Two roller conveyors meet at right angles, and the end of one has to hang on the side of the other. Four joints per store, so 48 a year.

Datum is the corner between the cross conveyor's side web and the inner face of the leg's side frame. Both are 3 mm sheet. The leg's frame begins 45 mm away from the web. The web has a 9 mm hole 30 mm from the corner, on the leg's inner side. The leg's frame has one 75 mm from the corner. Both lie at the same height. The first roller's underside is 22 mm above that line.

Each joint carries 500 N downward from loaded totes, and must keep the roller tops level. The fitter has spanners and M8 bolts, and needs a little play to line things up.

Two faces at right angles with a bolt in each call for a piece of angle. Rolled 100 x 50 x 6 in S235 has the right legs, so each link is a 40 mm length, sawn off and drilled twice.

The long leg bridges the 45 mm gap and overlaps the leg's frame by 55 mm, with its hole at 75. The short leg lies on the web, with its hole at 30. Both holes are 9 mm for M8, which leaves half a millimetre all round for levelling before the bolts are tightened.

The 40 mm stand upright, so the link is stiff in the direction of the load. At the inside of the corner the lever is 69 mm: 500 N x 69 = 34.5 N m on a 6 x 40 mm section, or 22 MPa. The short leg works harder, because the load twists it between the corner and its bolt. The lever to the middle of its thickness is 72 mm: 500 N x 72 = 36 N m, and 36 000 / (0.3 x 40 x 6²) = 83 MPa of shear. S235 yields in shear at about 136 MPa, so the link holds with a factor of 1.6. Half the height is 20 mm, so the link stays 2 mm under the roller.

The model, in build123d:

```python
"""Frame link."""

from build123d import *

CLEAR = {3: 3.4, 4: 4.5, 5: 5.5, 6: 6.6, 8: 9, 10: 11, 12: 13.5, 14: 16, 16: 17.5, 20: 22}  # ISO 273 clearance holes
LINK = (50, 100, 6, 40)
LINK_BOLTS = (30, 75)
X = Vector(1, 0, 0)
Y = Vector(0, 1, 0)


def holes(d, depth, way, mouths):
    """Holes to subtract: each runs from its mouth the given way."""
    return [Solid.make_cylinder(d / 2, depth, Plane(origin=mouth, z_dir=way)) for mouth in mouths]


width = LINK[3]
bolts = [0]
hole = CLEAR[8]
out = LINK_BOLTS[1]

short, long, t, _ = LINK
with BuildPart() as part:
    with BuildSketch():
        Rectangle(short, t, align=Align.MIN)
        Rectangle(t, long, align=Align.MIN)
    extrude(amount=width / 2, both=True)
    add(holes(CLEAR[8], t, Y, [(LINK_BOLTS[0], 0, z) for z in bolts]) + holes(hole, t, X, [(0, out, 0)]), mode=Mode.SUBTRACT)

result = part.part
```
